This is the crossbeam of a desktop pen plotter. A 9 mm profile rail, 356 mm long, hangs under it, and a 0.83 kg writing head runs along that rail.

Datum: the rail's upper seat, its centre line and its middle. The rail has holes for M3 screws at 20 mm pitch, the nearest 10 mm either side of the middle. The head stands in front, its back 16 mm ahead of the centre line. It joins the rail's block by a tongue 3 mm thick, whose top is 10 mm below the seat and whose edges travel from 145.5 mm right to 173.5 mm left. A drive plate runs under the tongue and on behind it, its top 13 mm below the seat.

The ends are held from above at 184.5 mm either side, by M3 screws 6 mm ahead of and behind the centre line with a 2.5 mm pin between. Screws and pin go through into a block under each end, which has the screws' threads. The end brackets are 384 mm apart. Two flat cables, 7.5 mm wide, need a flat rear face 14.5 mm behind the centre line, centred 6.5 mm below the seat, with an M3 thread 46 mm left. Yearly: 1,500.

The head must pass from front to rail all along the beam, which rules out a closed tube. I fold a channel from 2 mm steel: a 28 mm front web, a 27.5 mm top and a short rear lip.

The web has a slot 358 x 6.5 mm. It leaves the tongue 0.75 mm below and 2.75 mm above, and its straight part runs 2.25 mm past the tongue's farthest edge.

The slot weakens the web, so I count only the top, the lip and the strip above the slot, about 1,150 mm⁴. With 8 N at the middle of a 369 mm span, FL³/48EI is 0.035 mm.

The lip stiffens the top and gives the cables their flat face. It ends 11.5 mm below the rail's seat, so the drive plate passes 1.5 mm under it.

The slot is lasered in the flat, and the lip is bent first. Ten rail threads and the pin holes are made in one jig after bending, so they are in line.

The part in build123d (millimetres):

```python
"""Beam. A channel with a slotted web and a short rear lip; an MGN9 rail hangs inside it. Origin: on the front face's plane, 13 ahead of the brief's datum and 99 below it; x runs to the rear, y to the left, z up."""

from build123d import *

RIGHT, LEFT = -1, 1
SIDES = (RIGHT, LEFT)
SHEET, SHEET_R = 2, 1.5  # thickness and inside bend radius
PLATE = 3
M3 = 3
CLEAR_M3 = 3.4
PIN_D = 2.5
RAIL_PITCH = 20
BLOCK_HEIGHT = 10
BASE_WIDTH = 420
WALL_Y = BASE_WIDTH / 2 - SHEET  # inside of the side walls of the plotter's base
UPRIGHT_Y = WALL_Y - BLOCK_HEIGHT  # outer face of the uprights, which carry the end brackets
BRACKET_Y = UPRIGHT_Y - PLATE  # where upright and bracket meet
BEAM_X, BEAM_WIDTH, BEAM_LENGTH, BEAM_TOP, BEAM_BOTTOM = 240, 27.5, 379, 101, 73
BEAM_LIP_BOTTOM = 87.5
BEAM_SLOT_Z, BEAM_SLOT_LENGTH, BEAM_SLOT_WIDTH = 88.5, 358, 6.5
X_RAIL_X = 253
X_RAIL_Z = BEAM_TOP - SHEET
X_RAIL_SCREWS = [side * RAIL_PITCH * k for side in SIDES for k in (0.5, 2.5, 4.5, 6.5, 8.5)]
END_BLOCK_LENGTH, END_BLOCK_GAP = 12, 1.5  # the flat cables pass through the gap
END_BLOCK_Y = BRACKET_Y - PLATE - END_BLOCK_GAP - END_BLOCK_LENGTH / 2
END_SCREW_X = (-6, 6)  # from the X rail
CARRIAGE_Y = -80
MOTOR_PLATE_STOPS = (-25.5, 33.5)
CARRIAGE_RANGE = tuple(side * (END_BLOCK_Y - END_BLOCK_LENGTH / 2) - edge - CARRIAGE_Y for side, edge in zip(SIDES, MOTOR_PLATE_STOPS))
TAB_LEFT = 67
RIBBON_Z = 92.5
FINGER_WIDTH = 8
FINGER_FOOT = 7
FINGER_NECK = 5
FINGER_REACH = (FINGER_FOOT + FINGER_WIDTH) / 2 + FINGER_NECK  # the cable clamp's reach, from its screw to the middle of the toe that presses on the cables
TAB_CLAMP_Y = TAB_LEFT - FINGER_WIDTH / 2 - 0.5
BEAM_CLAMP_Y = CARRIAGE_Y + sum(CARRIAGE_RANGE) / 2 + TAB_CLAMP_Y


def bend(start, one_way, other_way, length, thick, radius):
    """A right-angle bend about an axis through start; it fills the quarter between the two ways and runs along their cross product."""
    with BuildPart() as quarter:
        with BuildSketch(Plane(start, x_dir=one_way, z_dir=Vector(one_way).cross(Vector(other_way)))):
            Circle(radius + thick)
            Circle(radius, mode=Mode.SUBTRACT)
            Rectangle(radius + thick, radius + thick, align=Align.MIN, mode=Mode.INTERSECT)
        extrude(amount=length)
    return quarter.part


outer = SHEET + SHEET_R
bend_z = BEAM_TOP - outer
with BuildPart() as beam:
    with BuildSketch(Plane.YZ) as web:
        with Locations((0, (BEAM_BOTTOM + bend_z) / 2)):
            Rectangle(BEAM_LENGTH, bend_z - BEAM_BOTTOM)
        fillet(web.vertices().group_by(Axis.Y)[0], 1)
        with Locations((0, BEAM_SLOT_Z)):
            SlotOverall(BEAM_SLOT_LENGTH, BEAM_SLOT_WIDTH, mode=Mode.SUBTRACT)
    extrude(amount=SHEET)
    add(bend((outer, -BEAM_LENGTH / 2, bend_z), (-1, 0, 0), (0, 0, 1), BEAM_LENGTH, SHEET, SHEET_R))
    with BuildSketch(Plane.XY.offset(X_RAIL_Z)):
        with Locations((BEAM_WIDTH / 2, 0)):
            Rectangle(BEAM_WIDTH - 2 * outer, BEAM_LENGTH)
        with Locations(*[(X_RAIL_X - BEAM_X, y) for y in X_RAIL_SCREWS]):
            Circle(M3 / 2, mode=Mode.SUBTRACT)
        with Locations(*[(X_RAIL_X - BEAM_X, side * END_BLOCK_Y) for side in SIDES]):
            Circle(PIN_D / 2, mode=Mode.SUBTRACT)
            with Locations(*[(x, 0) for x in END_SCREW_X]):
                Circle(CLEAR_M3 / 2, mode=Mode.SUBTRACT)
    extrude(amount=SHEET)
    add(bend((BEAM_WIDTH - outer, BEAM_LENGTH / 2, bend_z), (1, 0, 0), (0, 0, 1), BEAM_LENGTH, SHEET, SHEET_R))
    with BuildSketch(Plane.YZ.offset(BEAM_WIDTH - SHEET)) as lip:
        with Locations((0, (BEAM_LIP_BOTTOM + bend_z) / 2)):
            Rectangle(BEAM_LENGTH, bend_z - BEAM_LIP_BOTTOM)
        fillet(lip.vertices().group_by(Axis.Y)[0], 1)
        with Locations((BEAM_CLAMP_Y - FINGER_REACH, RIBBON_Z)):
            Circle(M3 / 2, mode=Mode.SUBTRACT)
    extrude(amount=SHEET)

result = beam.part
```
